Design the rail that holds one end of each roller under a truck's traction battery. Two face each other, 536 mm apart; 40 are needed a year.

1. The battery weighs 950 kg, is 530 mm wide and 1,030 mm long, and rolls in lengthwise by hand. It must not wander sideways.
2. Five rollers, 60 mm in diameter, lie at 220 mm pitch about the rail's middle. Their axles are 58 mm above the floor plate, end flat against the rail and are tapped M10.
3. On an uneven tray, two rollers may carry everything.
4. The floor plate is 25 mm steel and can be tapped M12. It is reached from above, outside the rollers.
5. A cable with a 40 mm grommet passes through one rail, 110 mm from its middle and 35 mm above the floor.
6. Expect damp air and traces of battery acid.

An angle does all of this without welding: the upright leg takes the rollers, and the flat leg points outward for the floor screws. Angle of 50 × 110 × 8 mm isn't a stock size, so I saw 120 × 80 × 8 mm angle to 1,040 mm, trim its legs to 110 and 50 mm, drill it and zinc it against damp. Round the cable holes I spot-face the stock angle's root radius flush with the upright leg, 50 mm in diameter, so that the grommet lies flat.

Zinc alone misses point 6, because battery acid dissolves it. Before the rail is fitted, it also needs an acid-resistant epoxy coat over the zinc, about 0.1 mm thick.

The 110 mm leg matters. The rollers' tops are 88 mm up, so the leg rises 22 mm beside the battery and guides it with 3 mm of play on each side.

If two rollers carry 950 kg, each axle end puts 2,330 N on the rail. Over a 10 mm screw in 8 mm of steel that is 29 N/mm². The rail stands on the floor plate along its whole length, so it doesn't bend as a beam.

Two M12 screws sit at ±330 mm. I drill the cable hole at both +110 and −110 mm, so that the rail is symmetrical and can't be fitted the wrong way round.

The part in CadQuery (millimetres):

```python
"""Bed rail."""

import cadquery as cq

SIDES = (-1, 1)
CLEAR = {3: 3.4, 4: 4.5, 5: 5.5, 6: 6.6, 8: 9, 10: 11, 12: 13.5, 16: 17.5, 20: 22, 24: 26}
CLEARANCE, BASE_T = 35, 25
FLOOR = CLEARANCE + BASE_T
BED_PORT = (110, 95)
BED_WAY = (34, 34, 17)
LINER = 3
BED = (50, 110, 8)
BED_LENGTH = 1040
ROLLER_Z = 118
ROLLER_X = (-440, -220, 0, 220, 440)
BED_SCREW_X, BED_SCREW_OUT = (-330, 330), 30


def angle_bar(section, length):
    """An angle along x, its corner on the axis."""
    width, height, wall = section
    return (
        cq.Workplane("YZ")
        .polyline([(0, 0), (width, 0), (width, wall), (wall, wall), (wall, height), (0, height)])
        .close()
        .extrude(length / 2, both=True)
    )


rail = (
    angle_bar(BED, BED_LENGTH)
    .copyWorkplane(cq.Workplane("XZ"))
    .pushPoints([(x, ROLLER_Z - FLOOR) for x in ROLLER_X])
    .circle(CLEAR[10] / 2)
    .cutBlind(-BED[2])
    .copyWorkplane(cq.Workplane("XZ"))
    .pushPoints([(s * BED_PORT[0], BED_PORT[1] - FLOOR) for s in SIDES])
    .circle(BED_WAY[0] / 2 + LINER)
    .cutBlind(-BED[2])
    .copyWorkplane(cq.Workplane("XY"))
    .pushPoints([(x, BED_SCREW_OUT) for x in BED_SCREW_X])
    .circle(CLEAR[12] / 2)
    .cutBlind(BED[2])
)

result = rail
```
